This wall closes one end of a side housing on our sheet metal folder. Each machine has three, so we need 180 a year, and one design must serve all three places.

Measure x outward from the inner face of the 40 mm side plate, and z from the floor. The side plate's edge lies against the wall from x 0 to 40. The housing's top is at z 1186, and its outer edge at x 223. There the outer cover's strips, 8 mm thick and set up to 2.5 mm below the wall's outer face, need backing. An anchor foot, the housing's floor and, in one place, cabinet lugs join the wall as well.

A lifting lug has two M16 bolts at x 60 and 146, z 1123. Its eye stands 58 mm out from the wall's outer face. A guard, on front walls only, has three M8 screws at x 110, z 220, 570 and 970.

The machine weighs 4280 kg and has four lugs. Assume that only two of them carry.

The wall has to tie side plate, top, floor and foot together and pass the lifting load into them. A flat plate does that: S235, 223 x 1186 x 15 mm, laser cut and welded into the frame.

With two lugs carrying, each takes 4280 x 9.81 / 2 = 21 kN. Its two bolts press on the wall with 21000 / (2 x 16 x 15) = 44 MPa, which mild steel bears easily.

The eye's overhang loads the wall harder. A pull straight up, 58 + 7.5 = 65.5 mm from the middle of the wall's thickness, bends it with 21000 x 65.5 = 1376000 N mm. If the wall took all of that across its width less the two bolt holes, 188 mm, the stress would be 1376000 / (188 x 15 x 15 / 6) = 195 MPa. S235 yields at 235 MPa, and the side plate and the housing's top take a share, so the wall holds.

The 15 mm also backs the cover's strips, which end 10.5 mm below the outer face, and gives the M8 guard screws a thread of almost two diameters, so they need no nuts inside the housing.

The bolt holes are 17.5 mm. All holes go right through, so either face can lie outward and the same wall fits all three places. At the rear its guard threads stay empty, which costs less than a second kind of wall. The threads are cut after welding and stress relief, because welding would move them. Paint protects it.

The part in OpenSCAD (millimetres):

```openscad
// Housing wall.

$fn = 96;

SIDES = [-1, 1];  // left, right
CLEARANCE_16 = 17.5;
PLATE_IN = 1682;
HOUSING_OUT = 1905;
HOUSING_TOP = 1186;
WALL_T = 15;
LUG_X = 1785;
LUG_Z = 1123;
LUG_BOLT_X = 43;
GUARD_X = 1792;
GUARD_FOOT = 155;
GUARD_SCREW_D = 8;
GUARD_SCREW_Z = [65, 415, 815];
eps = 0.1;

// Holes through the wall, at [x, z] points.
module holes(points, d) {
    for (p = points)
        translate([p[0], 0, p[1]])
            rotate([-90, 0, 0])
                cylinder(d = d, h = WALL_T + 2 * eps, center = true);
}

module housing_wall() {
    difference() {
        translate([0, -WALL_T / 2, 0])
            cube([HOUSING_OUT - PLATE_IN, WALL_T, HOUSING_TOP]);
        holes([for (s = SIDES) [LUG_X - PLATE_IN + s * LUG_BOLT_X, LUG_Z]], CLEARANCE_16);
    }
}

difference() {
    housing_wall();
    holes([for (z = GUARD_SCREW_Z) [GUARD_X - PLATE_IN, GUARD_FOOT + z]], GUARD_SCREW_D);
}
```
